This cover closes the top of a small drone's fuselage against rain and wind of 40 km/h, and satellite signals must pass through it. Heights are from the chassis rim, y runs aft from the middle of the fuselage. The rim is 102.4 mm wide, runs from y = -154 to 149.5, and carries a foam strip 3 mm thick and 3 mm wide along its edge. M3 screws come up through the chassis at (±30, -101) and (±10.5, 139), where posts end level with the rim. Under the cover a satellite receiver of 36 mm diameter stands at (0, -64), with its top at 35.5 mm, on a metal disc of 44 mm diameter whose top is at 24.5 mm, and leads arch up to 16 mm. The other electronics reach 8 mm, and the tops of the arms' four hinges, from (±32, ±136) to (±43, ±138), reach 5.2 mm. The propellers pass 32 mm or more above the rim, over the cover's corners in flight and over its rear half when folded. Between y = -104 and 104 the drone's folded arms need the space at both sides up to 2 mm below the rim. Apart from air and hands it bears no load. 100 are needed a year.

Signals rule out metal and carbon filling, and 100 a year doesn't pay for a mould, so I powder print it in plain PA12, then sand and paint it. The shell is 1.8 mm thick. Its hump peaks 46 mm above the rim near the receiver and leaves about 9 mm over the receiver's middle, then falls toward the tail, where leads are the tallest things beneath and the folded propellers lie above.

A ledge 1.6 mm thick runs round the inside, 2.1 mm above the rim, so it squeezes the 3 mm foam by 0.9 mm. Four 8 mm bosses reach down to the posts and stop the squeeze there. Each takes a brass M3 insert in a hole 5.5 mm deep. At the sides a skirt hangs up to 7 mm below the rim to shed water past the joint, and arches up to 2 mm below the rim where the folded arms lie. A bulkhead closes the tail above the chassis wall.

CAD program (build123d, mm):

```python
"""Canopy. Heights count from the ground here, so the chassis rim lies at z = 114."""

import functools
import math
from build123d import *

ADD, CUT, KEEP = Mode.ADD, Mode.SUBTRACT, Mode.INTERSECT
LOW = (Align.CENTER, Align.CENTER, Align.MIN)
MOTOR_Y = 160
ARM_LENGTH, SWEEP = 114, 11
HINGE_Y = MOTOR_Y - ARM_LENGTH * math.sin(math.radians(SWEEP))
HALF_W = 47
TAIL_Y = 149.5
FLOOR_Z = 90.5
RIM_Z = 114
CANOPY_SCREWS = [(-30, -101), (30, -101), (-10.5, 139), (10.5, 139)]
CANOPY_ROWS = [
    (-160, 118.5, 58, 117, 0), (-138, 130, 56, 121.5, 0), (-116, 146, 54, 124, 0), (-94, 157, 54, 125, 0),
    (-72, 160, 53, 125, 0.5), (-50, 159, 52, 125, 1), (-28, 157, 50, 125, 1.5), (-6, 154, 48, 124.5, 2),
    (16, 151, 46, 124, 2.5), (38, 147.5, 44, 124, 3), (60, 144, 42, 123.5, 3), (82, 140.5, 39, 123.5, 3),
    (104, 137, 35, 123, 3), (126, 134.5, 31, 122.5, 3), (148, 130.5, 30, 121.5, 3), (170, 124, 30, 120, 3)]
CANOPY_HALF, CANOPY_NOSE, CANOPY_CORNER, CANOPY_END, CANOPY_WALL = 53.5, -156.5, 12, 167, 1.8
BEAD_X, BEAD_HALF, FULLNESS = 43, 7, 1.1
SKIRT_Z, SKIRT_ARCH, SHOULDER_Z, SHOULDER_LEAN = 107, 112, 117.5, 30
TAIL_NOTCH = [(0, 154), (10, 154), (17, 153.5), (22.5, 151), (29, 150.2), (34, 151.2), (38.5, 155.3), (43, 158.2), (47, 158), (51, 161.5), (56, 160.5)]
LEDGE_Z = 116.1
GASKET_IN = (2.3, 5.3)
INSERT_D = 4
INSERT_HOLE = 5.5
BOSS_D = 8


def rounds(spots, d, start, end, mode=ADD, plane=Plane.XY):
    """Bosses or holes square to a plane, between two levels."""
    with Locations(*[plane.location * Pos(u, v, min(start, end)) for u, v in spots]):
        Cylinder(d / 2, abs(end - start), align=LOW, mode=mode)


def block(x0, x1, y0, y1, z0, z1, mode=ADD):
    with Locations(((x0 + x1) / 2, (y0 + y1) / 2, (z0 + z1) / 2)):
        Box(abs(x1 - x0), abs(y1 - y0), abs(z1 - z0), mode=mode)


def outline(points, radius=0, plane=Plane.XY):
    with BuildSketch(plane) as sketch:
        with BuildLine():
            Polyline(*points, close=True)
        make_face()
        if radius:
            fillet(sketch.vertices(), radius)
    return sketch.sketch


def raised(sketch, z0, z1, mode=ADD):
    extrude(Pos(0, 0, z0) * sketch, z1 - z0, dir=(0, 0, 1), mode=mode)


def canopy_plan(inset, end, z=0):
    """The canopy's outline: a bowed nose, round corners and straight sides."""
    half, corner, bow = CANOPY_HALF - inset, CANOPY_CORNER - inset, 230 - inset
    centre_y = CANOPY_NOSE + inset + bow
    lean = math.asin((half - corner) / (bow - corner))
    corner_y = centre_y - (bow - corner) * math.cos(lean)
    joint = (bow * math.sin(lean), centre_y - bow * math.cos(lean))
    with BuildSketch(Plane.XY.offset(z)) as plan:
        with BuildLine():
            ThreePointArc((-joint[0], joint[1]), (0, CANOPY_NOSE + inset), joint)
            RadiusArc(joint, (half, corner_y), -corner)
            Polyline((half, corner_y), (half, end), (-half, end), (-half, corner_y))
            RadiusArc((-half, corner_y), (-joint[0], joint[1]), -corner)
        make_face()
    return plan.sketch


@functools.cache
def canopy_top(wall):
    """All that lies under the hump and its ledges."""
    def swell(u):
        return math.cos(math.pi / 2 * min(abs(u), 1) ** FULLNESS) ** 2

    def height(row, x):
        y, crown, half, foot, bead = row
        return foot + (crown - foot) * swell(x / half) + bead * swell((abs(x) - BEAD_X) / BEAD_HALF) - 4 * max(abs(x) / BEAD_X - 1, 0) ** 2 * 9

    stations, sections = [3.5 * k for k in range(-16, 17)], []
    for k, row in enumerate(CANOPY_ROWS):
        fore, aft = CANOPY_ROWS[max(k - 1, 0)], CANOPY_ROWS[min(k + 1, len(CANOPY_ROWS) - 1)]
        points = [(x, height(row, x) - wall * math.hypot(1, height(row, x + 0.5) - height(row, x - 0.5), (height(aft, x) - height(fore, x)) / (aft[0] - fore[0]))) for x in stations]
        with BuildSketch(Plane.XZ.offset(-row[0])) as section:
            with BuildLine():
                Spline(*points)
                Polyline(points[-1], (stations[-1], FLOOR_Z), (stations[0], FLOOR_Z), points[0])
            make_face()
        sections.append(section.sketch)
    with BuildPart() as top:
        loft(sections)
    return top.part


def canopy_body(wall, end):
    """The skirt and its leaning shoulder, under the top."""
    with BuildPart() as body:
        raised(canopy_plan(wall, end), SKIRT_Z - wall, SHOULDER_Z - wall / 4)
        lean = math.tan(math.radians(SHOULDER_LEAN))
        loft([canopy_plan(wall, end, SHOULDER_Z - wall / 4), canopy_plan(wall + 9, end, SHOULDER_Z - wall / 4 + 9 / lean)], ruled=True)
        raised(canopy_plan(wall + 9, end), SHOULDER_Z - wall / 4 + 9 / lean, 170)
        add(canopy_top(wall), mode=KEEP)
    return body.part


@functools.cache
def make_canopy():
    with BuildPart() as bosses:  # screw bosses, tail bulkhead and the ledge that lies on the gasket
        rounds(CANOPY_SCREWS, BOSS_D, RIM_Z, 160)
        block(-CANOPY_HALF + 1, CANOPY_HALF - 1, TAIL_Y - 2.8, TAIL_Y - 1, LEDGE_Z + 0.5, 160)
        add(canopy_top(CANOPY_WALL / 2), mode=KEEP)
        add(canopy_body(CANOPY_WALL / 2, CANOPY_END + 1), mode=KEEP)
    with BuildPart() as ledge:
        raised(canopy_plan(1, TAIL_Y), LEDGE_Z, LEDGE_Z + 1.6)
        raised(canopy_plan(GASKET_IN[1], TAIL_Y - 4), LEDGE_Z, LEDGE_Z + 1.6, CUT)
    with BuildPart() as canopy:
        add(canopy_body(0, CANOPY_END))
        add(canopy_body(CANOPY_WALL, CANOPY_END + 2), mode=CUT)
        add(bosses.part)
        add(ledge.part)
        with BuildSketch(Plane.XY.offset(FLOOR_Z)):  # the notched tail
            with BuildLine():
                edge = [(-x, y) for x, y in TAIL_NOTCH[:0:-1]] + TAIL_NOTCH
                Spline(*edge)
                Polyline(edge[-1], (edge[-1][0], 180), (edge[0][0], 180), edge[0])
            make_face()
        extrude(amount=60, dir=(0, 0, 1), mode=CUT)
        # the skirt arches over the folded arms, and across the nose it is cut away to 0.3 mm above the rim
        extrude(outline([(-130, SKIRT_Z - 1), (-104, SKIRT_ARCH), (104, SKIRT_ARCH), (130, SKIRT_Z - 1)], plane=Plane.YZ), 60, both=True, mode=CUT)
        block(-HALF_W - 1.2, HALF_W + 1.2, -170, -HINGE_Y, FLOOR_Z, RIM_Z + 0.3, CUT)
        rounds(CANOPY_SCREWS, INSERT_D, RIM_Z, RIM_Z + INSERT_HOLE, CUT)
    return canopy.part


result = make_canopy()
```
